This is the fixed half of the hinge in a cargo drone's folding arm. Measure from the arm's axis and the parting plane, with x outboard.

- Fixed tube: 60 mm outside, ends at x = -20, with a 5.2 mm locating hole on top at x = -70.
- Moving half: meets yours at x = 0. Its 20 mm wide tongue turns 90 degrees down on a 12 mm pin, 40 mm long under the head, across the arm at x = 0 and 48 mm below the axis. When folded, the tongue's heel needs a stop face 35.5 mm below the axis.
- Lock lever: 6 mm pin at x = -12, 52 mm above the axis. It is 22 mm wide over its cheeks, which are 11.2 mm apart and also hold two 0.5 mm wave washers. Open, it stands on a flat 35.5 mm above the axis.
- Cable liner: 54 mm outside, 18 mm long, in the bore at the parting plane.

Thrust bends the arm up with 850 N m. Rotor torque and the lean of some pods bend it sideways with up to 151 N m. Outdoor use; 600 a year.

The ring round the tube, the keel for the pin and the rib for the lever all run lengthwise, and 600 a year justify an extrusion in 6061. Lengths are sawn, bored, and milled from three sides.

The bore grips 75 mm of tube. It is slit underneath and drawn shut by two M5 screws, and an M5 screw on top locates the tube.

Upward bending presses the faces together at the top and pulls on the pin: 850/0.080 = 10.6 kN. The 40 mm keel has a 20.2 mm slot for the tongue, which leaves two 9.9 mm cheeks. Pressure on the pin is 10,600/(2 × 9.9 × 12) = 45 MPa.

The sideways moment shifts the contact by up to 151/10.6 = 14 mm. It stays on the face, which is a ring 70 mm across with a flat 24 mm wide on top. The same flat carries the open lever. The lever's lug is 10 mm wide, which leaves room for the wave washers.

The model, in build123d:

```python
"""Inner fold half."""

import math
from build123d import *

CLEAR = {3: 3.4, 4: 4.5, 5: 5.5, 6: 6.6, 8: 9}    # clearance holes
LEAD = 0.5                           # lead-in chamfers
SOCKET_D, SLEEVE_D = 60.2, 70
FOLD_IN = 95
FOLD_BORE = 54
SHOULDER_IN = 20
LAND = 35.5
KEEL_W = 40
RIB_W = 10
FORK_W = 20.2
PIN_Z, KNUCKLE_R, GUSSET, COVE_R = -48, 12, 34, 5.5
FOLD_PIN_D = 12
PINCH_L, PINCH_W, PINCH_Z, PINCH_SCREW_Z, PINCH_AT = 40, 24, -53, -44, (10, 28)
SLIT_W, SLIT_R, SLIT_Z, SLIT_RUN = 2, 40, -66, 32
LOCATE_IN = -70
LATCH_Z = 52
LEVER_X = -12
LATCH_PIN_D = 6
LATCH_PLAY = 0.1
LUG_R, HORN_X, HORN_Z, ROLLER_D, ROLLER_Z = 7.5, 16, 57, 12, 48
LEVER_W = 22
CATCH_TOP = 45


def cos(degrees):
    return math.cos(math.radians(degrees))


def sin(degrees):
    return math.sin(math.radians(degrees))


ON_BASE = (Align.CENTER, Align.CENTER, Align.MIN)
UNDER_TOP = (Align.CENTER, Align.CENTER, Align.MAX)
ALONG_Y = (90, 0, 0)


def revolved(profile):
    """A turned piece from its section, as (radius, z)."""
    with BuildPart() as piece:
        with BuildSketch(Plane.XZ):
            Polygon(*profile, align=None)
        revolve(axis=Axis.Z)
    return piece.part


def socket_bore(d, depth):
    """A bore from z = 0 downward, with its lead-in."""
    return revolved([(0, 0), (d / 2 + LEAD, 0), (d / 2, -LEAD), (d / 2, -depth), (0, -depth)])


def fold_section():
    """The extruded section that both halves are cut from."""
    with BuildSketch(Plane.YZ) as section:
        Circle(SLEEVE_D / 2)
        Rectangle(LEVER_W + 2, LAND, align=(Align.CENTER, Align.MIN))
        Rectangle(RIB_W, LATCH_Z + LUG_R + 1, align=(Align.CENTER, Align.MIN))
        Rectangle(KEEL_W, KNUCKLE_R + 1 - PIN_Z, align=(Align.CENTER, Align.MAX))
        Circle(FOLD_BORE / 2, mode=Mode.SUBTRACT)
    return section.sketch


def fold_side(way, length):
    """Side outline of the inner (way -1) or outer (way 1) half."""
    end, heel = way * length, -LAND - PIN_Z
    lug = end - way * PINCH_L
    slope = math.degrees(math.atan2(heel, GUSSET) + math.asin(KNUCKLE_R / math.hypot(heel, GUSSET)))
    with BuildSketch(Plane.XZ) as side:
        Polygon(*[(0, PIN_Z), (way * KNUCKLE_R * sin(slope), PIN_Z - KNUCKLE_R * cos(slope)), (way * GUSSET, -LAND),
                  (lug, -LAND), (lug, PINCH_Z), (end, PINCH_Z), (end, LAND), (0, LAND)][::way], align=None)
        with Locations((0, PIN_Z)):
            Circle(KNUCKLE_R)
        corners = [(way * GUSSET, -LAND), (lug, -LAND)]
        if way > 0:      # the tongue's heel, the horn with its hollow, and the catch
            hollow, catch = ROLLER_Z - ROLLER_D / 2, length - 14
            Polygon((-heel, PIN_Z - KNUCKLE_R), (0, PIN_Z - KNUCKLE_R), (0, PIN_Z), (-KNUCKLE_R * cos(16), PIN_Z + KNUCKLE_R * sin(16)), (-heel, PIN_Z), align=None)
            Polygon((0, LAND), (40, LAND), (30, hollow), (HORN_X, hollow), (HORN_X, HORN_Z - 2), (HORN_X - 2, HORN_Z), (2, HORN_Z), (0, HORN_Z - 2), align=None)
            Polygon((catch - 10, LAND), (length, LAND), (length, CATCH_TOP - 2), (length - 2, CATCH_TOP), (catch, CATCH_TOP), align=None)
            corners += [(40, LAND), (HORN_X, hollow), (catch - 10, LAND)]
        else:            # the lever's lug
            flank = math.degrees(math.atan2(LATCH_Z - LAND, -LEVER_X) + math.asin(LUG_R / math.hypot(LATCH_Z - LAND, LEVER_X)))
            Polygon((2 * LEVER_X, LAND), (0, LAND), *[(LEVER_X + x * LUG_R * sin(flank), LATCH_Z + LUG_R * cos(flank)) for x in (1, -1)], align=None)
            with Locations((LEVER_X, LATCH_Z)):
                Circle(LUG_R)
            corners += [(2 * LEVER_X, LAND)]
        fillet([v for v in side.vertices() if any(math.dist((v.X, v.Y), c) < 0.01 for c in corners)], COVE_R)
        with Locations((0, PIN_Z + KNUCKLE_R + COVE_R)):
            Circle(COVE_R, mode=Mode.SUBTRACT)       # relief for the cutter, and drain
    return side.sketch


def pinch_screws(way, length):
    return [way * (length - x) for x in PINCH_AT]


def fold_half(way, length, shoulder, locate):
    end = way * length
    with BuildPart() as half:
        extrude(fold_section(), amount=length + 1, both=True)
        extrude(fold_side(way, length), amount=SLEEVE_D, both=True, mode=Mode.INTERSECT)
        with Locations(Location((end, 0, 0), (0, 90 * way, 0))):
            add(socket_bore(SOCKET_D, length - shoulder), mode=Mode.SUBTRACT)
        with Locations(*[(end, y * (PINCH_W / 2 + 10), -LAND) for y in (-1, 1)]):
            Box(2 * (PINCH_L + COVE_R + 1), 20, 30, align=UNDER_TOP, mode=Mode.SUBTRACT)
        with BuildSketch(Plane.XZ):
            with Locations((end, SLIT_Z)):
                SlotCenterToCenter(2 * SLIT_RUN, 2 * SLIT_R)
        extrude(amount=SLIT_W / 2, both=True, mode=Mode.SUBTRACT)
        with Locations(*[(x, 0, PINCH_SCREW_Z) for x in pinch_screws(way, length)]):
            Cylinder(CLEAR[5] / 2, PINCH_W, rotation=ALONG_Y, align=UNDER_TOP, mode=Mode.SUBTRACT)
            Cylinder(2.5, PINCH_W, rotation=ALONG_Y, align=ON_BASE, mode=Mode.SUBTRACT)
        with Locations((locate, 0, 0)):
            Cylinder(2.5, LAND, align=ON_BASE, mode=Mode.SUBTRACT)
    return half.part


with BuildPart() as half:
    add(fold_half(-1, FOLD_IN, SHOULDER_IN, LOCATE_IN))
    with Locations((0, 0, -LAND)):
        Box(2 * (GUSSET + 5), FORK_W, 30, align=UNDER_TOP, mode=Mode.SUBTRACT)
    with Locations((0, 0, PIN_Z)):
        Cylinder(FOLD_PIN_D / 2, KEEL_W, rotation=ALONG_Y, mode=Mode.SUBTRACT)
    with Locations((LEVER_X, 0, LATCH_Z)):
        Cylinder((LATCH_PIN_D + LATCH_PLAY) / 2, RIB_W, rotation=ALONG_Y, mode=Mode.SUBTRACT)

result = half.part
```
